This part joins a robot's shoulder reducer and its motor to the base, and passes 520 N m of torque and 1360 N m of tilt. Above it sits the reducer: 190 mm flange, 160 mm pilot going 20 mm down with an O-ring, and sixteen M8 screws on a 175 mm circle that continue into the base's ledge, which has a 190 mm seat and a 150 mm bore. Below hangs the motor, its face 41 mm under the reducer's flange, 100 mm square with a 95 × 3 mm pilot and M8 screws on 115 mm; its 30 mm input gear runs in a 30 × 47 × 7 seal, any grease that leaks must run off beside the motor, and the two pilots must agree within 0.03 mm. We build 200 a year.

The sixteen screw holes leave only 2 to 3 mm of metal to the reducer's pilot, so I use C45 steel. Tilt loads the worst-placed screw with about 4 × 1360 / (16 × 0.175) = 1.9 kN.

It is a turned disc, 189.8 mm across and 41 high. The reducer's pilot, the seal's seat and the outside are turned in one chucking. The motor's pilot is sized on the mill together with the holes, to hold 0.03 mm.

The 160 mm bore is 21 mm deep, 1 mm more than the reducer needs, so the flange seats first. Its 2.5 mm lead-in at 20° guides the O-ring. That leaves a 20 mm floor, enough for the seal's 7.5 mm seat and for blind M8 threads that don't open into the grease.

On the underside a groove 6 wide and 5 deep runs from the centre to 62 mm out, past the motor's edge at 50. An M10 × 1 port beside the motor lets grease out during refilling.

CAD program (CadQuery, mm):

```python
"""Shoulder adapter."""

import math
import cadquery as cq

PITCH = {3: 0.5, 4: 0.7, 5: 0.8, 6: 1, 8: 1.25, 10: 1.5, 12: 1.75}
CORE = {3: 2.5, 4: 3.3, 5: 4.2, 6: 5, 8: 6.8, 10: 8.5, 12: 10.2}
CLEAR = {3: 3.4, 4: 4.5, 5: 5.5, 6: 6.6, 8: 9, 10: 11, 12: 13.5}
THREAD = {"shoulder motor": 11, "grease": 12}  # depths of blind threads
POINT = 0.3  # a 118 degree drill's point, in diameters
LEAD_IN = 0.5
RING_LEAD = 2.5
TURNED_LEAD = 20
SHOULDER_MOTOR = {"pilot": 95, "pcd": 115, "m": 8}
MOTOR_PILOT = 3
SHOULDER_GEAR = {"pilot": 160, "sunk": 20, "pcd": 175, "m": 8, "motor": 41}
CASE_SCREWS = 16
SEAL_OD = 47
SEAL_SEAT = 7.5
SEAL_CLEAR = 42
WEEP_W, WEEP_DEEP, WEEP_R = 6, 5, 59  # what passes the shoulder's shaft seal runs off here, beside the motor
ADAPTER_D = 190
ADAPTER_PLAY = 0.2
GREASE_M = 10
SHOULDER_VENT = [(0, -63)]


def tan(angle):
    return math.tan(math.radians(angle))


def turned(points):
    """Revolves a half section of (radius, z) about z."""
    return cq.Workplane("XZ").polyline(points).close().revolve(360, (0, 0), (0, 1))


def core_depth(m, deep):
    return deep + 3 * PITCH[m]


def tapped(m, deep):
    """A blind tapped hole, upward from z = 0: the thread, three pitches of core hole, the drill's point."""
    r, end = CORE[m] / 2, core_depth(m, deep)
    return turned([(0, 0), (m / 2, 0), (m / 2, deep), (r, deep), (r, end), (0, end + POINT * CORE[m])])


gear, motor = SHOULDER_GEAR, SHOULDER_MOTOR
height = gear["motor"]
floor = height - gear["sunk"] - 1
rim = (ADAPTER_D - ADAPTER_PLAY) / 2
edge = 2 * LEAD_IN

adapter = turned([
    # motor pilot
    (motor["pilot"] / 2 + LEAD_IN, 0),
    (motor["pilot"] / 2, LEAD_IN),
    (motor["pilot"] / 2, MOTOR_PILOT + 0.5),
    (SEAL_CLEAR / 2, MOTOR_PILOT + 0.5),
    # shaft seal
    (SEAL_CLEAR / 2, floor - SEAL_SEAT),
    (SEAL_OD / 2, floor - SEAL_SEAT),
    (SEAL_OD / 2, floor - LEAD_IN),
    (SEAL_OD / 2 + LEAD_IN, floor),
    # gear pilot
    (gear["pilot"] / 2, floor),
    (gear["pilot"] / 2, height - RING_LEAD),
    (gear["pilot"] / 2 + RING_LEAD * tan(TURNED_LEAD), height),
    # rim
    (rim - edge, height),
    (rim, height - edge),
    (rim, edge),
    (rim - edge, 0),
])

weep = cq.Workplane("XY").center(WEEP_R / 2, 0).slot2D(WEEP_R + WEEP_W, WEEP_W).extrude(WEEP_DEEP)
adapter = adapter.cut(weep)

# M10 x 1, with its core hole drilled through
vent = cq.Workplane("XY").pushPoints(SHOULDER_VENT)
adapter = adapter.cut(vent.circle(GREASE_M / 2).extrude(THREAD["grease"]))
adapter = adapter.cut(vent.circle((GREASE_M - 1) / 2).extrude(floor + 1))

case_holes = (
    cq.Workplane("XY")
    .polarArray(gear["pcd"] / 2, 180 / CASE_SCREWS, 360, CASE_SCREWS)
    .circle(CLEAR[gear["m"]] / 2)
    .extrude(height)
)
adapter = adapter.cut(case_holes)

motor_hole = tapped(motor["m"], THREAD["shoulder motor"]).val()
motor_holes = (
    cq.Workplane("XY")
    .polarArray(motor["pcd"] / 2, 45, 360, 4)
    .eachpoint(lambda loc: motor_hole.moved(loc))
)
adapter = adapter.cut(motor_holes)

result = adapter
```
